The collar of a toy robot fills the neck opening of the torso, carries the turning head and holds the speaker. Positions: neck axis at x = y = 0, y to the rear, z above the floor.

- Two torso halves close round it. Their top opening is 55 × 45.9 mm at z 65.5, with a shelf at z 61.6 on each side.
- Behind, the battery door's ledge stands 1 mm in from the torso's wall, 38.9 mm wide and up to z 64.45. Stay clear of it.
- In front the torso is open, about 24 mm wide at z 50 and 47 mm at z 65. Fill this from behind and let sound out.
- Head: an 18 mm spigot down to z 61.6 and a foot, 39.6 mm across, resting at z 66.5.
- An 18 × 1.5 O-ring on the spigot needs a 1.23 mm gap above z 61.6.
- The head's lug (radius 14.5, 24° wide, z 59.6 to 61.6, pointing rearward) must stop at 30° each way under 0.35 N m.
- Speaker: 23 mm across, rim 1.6 mm, centre z 53.4, facing forward.
- A screwdriver must reach screws at x ±15.5, y −4.2 from below.
- 100,000 a year; visible, glossy.

One ABS moulding does all three jobs. A 1.5 mm deck at z 66.5 carries the head's foot. Below it hangs a sleeve that guides the spigot and ends at z 62.83, which leaves the O-ring its 1.23 mm.

The two stops hang from the deck at the ends of the lug's path. At 0.35 N m each takes about 27 N, so a gusset 8 mm long stands behind each face.

In front, the wall reaches down behind the torso's opening. Its grille is two slots, only 0.9 mm deep, each with a 10.4 × 0.9 mm slit along its foot, so sound passes while the front stays mostly closed. The tool opens along the neck axis and the slots face forward, so they need one slide.

Two grooved posts take the speaker's rim, which is then glued. Two 5.3 mm holes in the deck let the screwdriver through.

The part in build123d (millimetres):

```python
"""Collar."""

from bisect import bisect
from functools import cache
from itertools import accumulate
from math import copysign, cos, hypot, pi, radians, sin, tan
from build123d import *

WALL = 1.5
RIB = 1.0
SLIM_DRAFT = 0.6
GAP = 0.1  # between shells
Z = Vector(0, 0, 1)
HEAD_BORE = 4.7
TORSO = [(2, 37.5, -21.5, 30.5, 2.8, 3), (10, 40.5, -29.3, 34.5, 2.7, 3), (17, 42, -33.5, 36.8, 2.5, 2.9), (26, 42.8, -35.9, 38.2, 2.4, 2.8),
         (34, 42.2, -35.8, 37.8, 2.4, 2.7), (42, 40.6, -34.5, 36, 2.5, 2.7), (50, 38.3, -32.2, 33.4, 2.8, 2.8), (57, 35.6, -29.6, 30.6, 3.1, 2.9),
         (62, 32.8, -27.3, 28, 3.2, 3), (65.5, 29.6, -24.8, 25, 3.2, 3), (68, 26.5, -22.2, 22.2, 3.2, 3)]
TORSO_TOP = 65.5
BIB = [(11.9, 50), (23.4, 65), (28, 67)]  # half of the neckline: x, z
COLLAR = (27.4, -22.8, 22.8, 3.2, 3)  # the rim's plan
COLLAR_FOOT, DECK, DECK_TOP, COLLAR_TOP = 61.8, 65, 66.5, 68.4
COLLAR_W, COLLAR_INSET, COLLAR_T = 60.4, WALL + GAP, 1.7
PANEL_SUNK, SLOT_Z, SLOT, SLOT_SUNK = 0.6, (56, 62.3), (14.2, 3), 0.9
SLIT = (10.4, 0.9)  # along the foot of each slot
NECK_R, NECK_FOOT_R = 23.2, 19.8
SPIGOT_D = 18
SPIGOT_END = 61.6
NECK_RING_D = 22
NECK_RING_T = 2
NECK_RANGE = 30
LUG_AT = 90
LUG_ANGLE = 24
ORING_SEAT = 1.23
SPEAKER_D, SPEAKER_RIM, SPEAKER_AT = 23, 1.6, (0, -19.5, 53.4)
DOOR_TOP = 63
EAR_Y = -4.2
HEAD_SCREW = (15.5, EAR_Y)


def box(x0, x1, y0, y1, z0, z1):
    (x0, x1), (y0, y1), (z0, z1) = sorted((x0, x1)), sorted((y0, y1)), sorted((z0, z1))
    return Solid.make_box(x1 - x0, y1 - y0, z1 - z0, Plane((x0, y0, z0)))


def peg(at, way, d, length, draft=SLIM_DRAFT):
    """A boss or a hole, d across at its start, which narrows by the draft; a negative draft widens it."""
    if not draft:
        return Solid.make_cylinder(d / 2, length, Plane(at, z_dir=way))
    return Solid.make_cone(d / 2, d / 2 - length * tan(radians(draft)), length, Plane(at, z_dir=way))


def turned(at, way, profile):
    """A solid of revolution from corners (radius, height); a corner of four numbers is reached on an arc through the last two."""
    plane = Plane(at, z_dir=way)
    spot = lambda r, h: plane.from_local_coords((r, 0, h))
    edges = [Edge.make_three_point_arc(spot(*a[:2]), spot(*b[2:]), spot(*b[:2])) if len(b) > 2 else Edge.make_line(spot(*a[:2]), spot(*b))
             for a, b in zip(profile, [*profile[1:], profile[0]])]
    return Solid.revolve(Face(Wire(edges)), 360, Axis(at, way))


def block(plane, u0, u1, v0, v1, length, draft=SLIM_DRAFT):
    """A rib or pocket on a rectangle of the plane, which narrows by the draft over its length."""
    (u0, u1), (v0, v1), d = sorted((u0, u1)), sorted((v0, v1)), abs(length) * tan(radians(draft))
    return Solid.make_loft([plane * Wire.make_polygon([(u0 + k, v0 + k, h), (u1 - k, v0 + k, h), (u1 - k, v1 - k, h), (u0 + k, v1 - k, h)])
                            for h, k in ((0, 0), (length, d))], ruled=True)


def at_y(y):
    """The plane of x and z at y. It looks forward."""
    return Plane.XZ.offset(-y)


def at_z(z):
    return Plane.XY.offset(z)


def whole(half):
    """A symmetric outline from the corners of one half."""
    return [*half, *((-u, v) for u, v in reversed(half) if u)]


def pair(solid):
    return [solid, solid.mirror(Plane.YZ)]


def plan(z, half, front, back, n_front, n_back, mid=0.0, lean=0.0):
    """A level outline of two half superellipses, which lean in from their widest line at y = mid."""
    edges = []
    for deep, power in ((front - mid, n_front), (back - mid, n_back)):
        turns = [k * pi / 400 for k in range(401)]
        rise = [abs(sin(t)) ** (2 / power) if 0 < k < 400 else 0 for k, t in enumerate(turns)]
        fine = [Vector((half - lean * abs(deep) * r) * copysign(abs(cos(t)) ** (2 / power), cos(t)), mid + deep * r, z) for t, r in zip(turns, rise)]
        run = [0, *accumulate((b - a).length for a, b in zip(fine, fine[1:]))]
        spots = [(bisect(run, s := run[-1] * k / 12) - 1, s) for k in range(1, 12)]
        points = [fine[0], *(fine[i] + (fine[i + 1] - fine[i]) * ((s - run[i]) / (run[i + 1] - run[i])) for i, s in spots), fine[-1]]
        ways = [Vector(-lean * abs(deep), way * deep, 0).normalized() * (run[-1] / 12) for way in (1, -1)]
        edges.append(Edge.make_spline(points, ways, parameters=list(range(13)), scale=False))
    return Wire(edges)


def even(rows, count=16):
    """Rows at even steps, on curves that pass through the given ones and never overshoot them."""
    steps = [hypot(b[0] - a[0], max(abs(v - u) for u, v in zip(a[1:4], b[1:4]))) for a, b in zip(rows, rows[1:])]
    rates = [[(v - u) / h for u, v in zip(a, b)] for a, b, h in zip(rows, rows[1:], steps)]
    slopes = [rates[0], *([2 * p * q / (p + q) if p * q > 0 else 0 for p, q in zip(a, b)] for a, b in zip(rates, rates[1:])), rates[-1]]
    out = []
    for i in range(count):
        s, k = i * sum(steps) / (count - 1), 0
        while k < len(steps) - 1 and s > steps[k]:
            s, k = s - steps[k], k + 1
        t, h = s / steps[k], steps[k]
        out.append([(1 + 2 * t) * (1 - t) ** 2 * a + t * (1 - t) ** 2 * h * p + t * t * (3 - 2 * t) * b + t * t * (t - 1) * h * q
                    for a, b, p, q in zip(rows[k], rows[k + 1], slopes[k], slopes[k + 1])])
    return out


def hull(rows, inset, mid=0.0, lean=0.0):
    """A smooth solid through the rows, inset under their surface."""
    rows, wires = even(rows), []
    for k, row in enumerate(rows):
        a, b = rows[max(k - 1, 0)], rows[min(k + 1, len(rows) - 1)]
        half, front, back = (row[i] - way * inset * hypot(1, (b[i] - a[i]) / (b[0] - a[0])) for i, way in ((1, 1), (2, -1), (3, 1)))
        wires.append(plan(row[0], half, front, back, *row[4:], mid, lean))
    return Solid.make_loft(wires)


@cache
def torso_hull(inset):
    return hull(TORSO, inset, lean=tan(radians(1.5)))


def collar_rim(grow=0.0, top=COLLAR_TOP):
    """The upright rim of the collar, with its bevel."""
    half, front, back, *full = COLLAR
    levels = [(TORSO_TOP - 2.5, 0.1), (top - 1, -0.1), (top, -1)]
    return Solid.make_loft([plan(z, half + grow + k, front - grow - k, back + grow + k, *full) for z, k in levels], ruled=True)


def neckline(y, grow=0.0):
    with BuildSketch(at_y(y)) as outline:
        Polygon(*whole([*BIB, (BIB[-1][0], 72)]), align=None)
        fillet(outline.vertices().group_by(Axis.Y)[0], 5)
        fillet(outline.vertices().filter_by(lambda v: abs(v.Y - BIB[1][1]) < 0.01), 4)
        if grow:
            offset(amount=grow)
    return outline.sketch


def under_collar():
    """All that lies under the collar's lower edge: its foot, the bib in front and a gap for the door's ledge behind."""
    with BuildPart() as under:
        add(box(-70, 70, -70, 70, 20, COLLAR_FOOT))
        add(block(at_z(COLLAR_FOOT), -21, 21, 16, 70, DOOR_TOP + 1.8 - COLLAR_FOOT, 5))
        extrude(neckline(-14, 1.3), amount=60, mode=Mode.SUBTRACT)
    return under.part


def grille_slots():
    """Two blind slots, each with a slit for the sound along its foot."""
    floor = COLLAR_INSET + PANEL_SUNK + SLOT_SUNK
    with BuildPart() as slots:
        with BuildSketch(at_y(-20.5)):
            with Locations([(0, z) for z in SLOT_Z]):
                SlotOverall(SLOT[0] - 0.4, SLOT[1] - 0.4)
        extrude(amount=12, taper=-3)
        add(torso_hull(floor), mode=Mode.SUBTRACT)
        feet = [z - SLOT[1] / 2 + 0.3 for z in SLOT_Z]
        add([block(at_y(-20.5), -SLIT[0] / 2, SLIT[0] / 2, z, z + SLIT[1], 12, -SLIM_DRAFT) - torso_hull(floor + RIB + 0.3) for z in feet])
    return slots.part


def head_screws(z):
    return [(s * HEAD_SCREW[0], HEAD_SCREW[1], z) for s in (1, -1)]


_, speaker_y, speaker_z = SPEAKER_AT
sleeve_end, stop = SPIGOT_END + ORING_SEAT, NECK_RANGE + LUG_ANGLE / 2
with BuildPart() as collar:
    add(torso_hull(COLLAR_INSET) & box(-COLLAR_W / 2, COLLAR_W / 2, -45, 45, 45, TORSO_TOP + 0.4))
    add(collar_rim())
    with BuildPart(mode=Mode.SUBTRACT):
        add(torso_hull(COLLAR_INSET + COLLAR_T) & box(-45, 45, -45, 45, 40, DECK))
        add(pair(block(at_z(speaker_z - 2), SPEAKER_D / 2 + 0.15, SPEAKER_D / 2 + 0.15 + RIB, -32, speaker_y + 1, 15, -SLIM_DRAFT)), mode=Mode.SUBTRACT)
        behind_slots = block(at_z(speaker_z - 1), -SLOT[0] / 2 - 1.3, SLOT[0] / 2 + 1.3, -35, speaker_y - 0.8, 14, -SLIM_DRAFT)
        add(behind_slots - torso_hull(COLLAR_INSET + PANEL_SUNK + SLOT_SUNK + RIB), mode=Mode.SUBTRACT)
    add(under_collar(), mode=Mode.SUBTRACT)
    # two grooved posts take the speaker's rim
    post = block(at_z(DECK + 0.2), SPEAKER_D / 2 - 1.4, SPEAKER_D / 2 + 1.4, speaker_y - 1.2, speaker_y + SPEAKER_RIM + 1.2, speaker_z - 2.2 - DECK)
    add(pair(post))
    add(block(at_z(DECK), -SPEAKER_D / 2 - 0.02, SPEAKER_D / 2 + 0.02, speaker_y, speaker_y + SPEAKER_RIM, -15, -SLIM_DRAFT), mode=Mode.SUBTRACT)
    # the sleeve and the dish that the neck turns in, and its two stops
    add(peg((0, 0, DECK_TOP), -Z, NECK_RING_D, DECK_TOP - sleeve_end))
    add(turned((0, 0, 0), Z, [(0, 60), (SPIGOT_D / 2 + 0.08, 60), (SPIGOT_D / 2 + 0.15, DECK_TOP - 0.4), (SPIGOT_D / 2 + 0.5, DECK_TOP),
                              (NECK_FOOT_R + 0.4, DECK_TOP), (NECK_R + 0.6, 69.4), (0, 69.4)]), mode=Mode.SUBTRACT)
    for s in (1, -1):
        for inner, outer, length in ((0.4, 4, 1.6), (0.6, 2.4, 8)):  # the face of a stop, and the gusset behind it
            add(block(at_z(DECK), NECK_RING_D / 2 + inner, NECK_RING_D / 2 + outer, 0, s * length, SPIGOT_END - NECK_RING_T - DECK).rotate(Axis.Z, LUG_AT + s * stop))
    add([peg(at, Z, HEAD_BORE + 0.6, DECK_TOP - DECK, 0) for at in head_screws(DECK)], mode=Mode.SUBTRACT)  # the driver's way to the head's screws
    with BuildPart(mode=Mode.SUBTRACT):  # the sunk grille
        with BuildSketch(at_y(-17)) as panel:
            Polygon(*whole([(9.7, 52), (10.3, 70)]), align=None)
            fillet(panel.vertices().group_by(Axis.Y)[0], 3)
        extrude(amount=18)
        add(torso_hull(COLLAR_INSET + PANEL_SUNK), mode=Mode.SUBTRACT)
        add(box(-20, 20, -40, 0, 67.5, 71), mode=Mode.SUBTRACT)
        add(block(at_z(DECK_TOP + 0.3), -10.1, 10.1, -30, -15, 3, -2))
    add(grille_slots(), mode=Mode.SUBTRACT)

result = collar.part
```
